Requirements for the cross rail under the rear edge of a two-person bench seat, in a welded aluminium vehicle body:

- It fits between two side rails whose inner faces are 1,150 mm apart; its top is flush with theirs.
- The seat board's rear edge rests on its front 33 mm. Two plastic cleats under the cushion locate against cross rails, this one by its front face.
- Two backrest supports, 20 x 50 mm in section with the 50 across the vehicle, are welded on top, 300 mm either side of the middle and behind the cushion.
- A 3 mm bulkhead sheet is welded along its underside.
- Loads: 1,100 N down from the seat, spread; and each rider pushing back with 500 N, 384 mm above the rail's middle.
- Batteries stand in front of and below it; washing water reaches it.
- 2,000 a year.

The backrest decides this part. Each rider's push twists the rail by 500 N x 0.384 m = 192 Nm, and an open section would be poor at that. So it is a closed tube: 60 x 40 x 5 in 6061-T6, a stock section sawn square to 1,150 mm.

The tube's middle line encloses 55 x 35 mm, which gives a shear stress of 192,000 / (2 x 1,925 x 5) = 10 MPa between a support and the rail's end. The seat's 1,100 N over the full length makes 158 Nm and about 15 MPa, even without help from the bulkhead.

Laid flat, the 60 mm width has room for both jobs: the board's 33 mm in front and the supports' feet behind. The 5 mm wall gives the support welds solid metal to bite on. There are no holes; everything is welded or simply rests, so water has no way in along the top.

The model, in CadQuery:

```python
"""Seat rail."""

import cadquery as cq

BODY_Y = 600
SIDE_RAIL_W = 25
END_VIEW = "YZ"


def tube(w, h, wall, length):
    outer = cq.Workplane(END_VIEW).rect(w, h).extrude(length).edges("|X").fillet(wall + 0.5)
    inner = cq.Workplane(END_VIEW).rect(w - 2 * wall, h - 2 * wall).extrude(length).edges("|X").fillet(0.5)
    return outer.cut(inner)


length = 2 * (BODY_Y - SIDE_RAIL_W)

result = tube(60, 40, 5, length)
```
